Solder joints in a cable connector must not touch its metal shell, even when a strand strays or a joint is lumpy. We want a separate liner for the wiring room.

The room is round. It starts at x = 33 mm from the mating face with a diameter of 14.0 mm and narrows to 13.6 mm at x = 41.5, where a step reduces it to 12.6 mm. A plastic insert closes the front, and a metal tag's bend stands 0.1 mm out of it. A soft boot closes the rear.

The solder cups' outer corners reach 5.1 mm from the axis. Keep 1 mm clear of them, so that there is room for solder. The liner slides in from the front before the insert does, and users take it out and refit it by hand. Service voltage is 50 V, from -25 to +70 °C. Plan for 500,000 a year.

A plain round section is enough, so the liner is cut from extruded HDPE tube. There is no mould, and no wrong way round when a user refits it.

The outside is 13.3 mm, which slides freely through the room's narrowest 13.6 mm. It is still too wide for the 12.6 mm step, so it can't slip back into the boot. The 0.5 mm wall leaves a 12.3 mm bore, 1.05 mm clear of the cups' corners when centred. The liner lies loose, though: at the front it can shift by 7.0 - 6.65 = 0.35 mm, which leaves 0.70 mm on one side. Solder that stands 1 mm proud there pushes it back towards the centre, where every cup has its 1.05 mm.

At 8 mm long it covers the room from just behind the metal tag's bend and leaves 0.4 mm at the rear. The insert and the step trap it, so it needs no fixing.

The model, in OpenSCAD:

```openscad
// Insulating tube, along x from its front end at x = 0, which sits 33.1 mm behind the mating face.

$fn = 96;

tube_r = 6.65;
tube_t = 0.5;
tube_l = 8;
eps = 0.01;

rotate([0, 90, 0])
    difference() {
        cylinder(r = tube_r, h = tube_l);
        translate([0, 0, -eps])
            cylinder(r = tube_r - tube_t, h = tube_l + 2 * eps);
    }
```
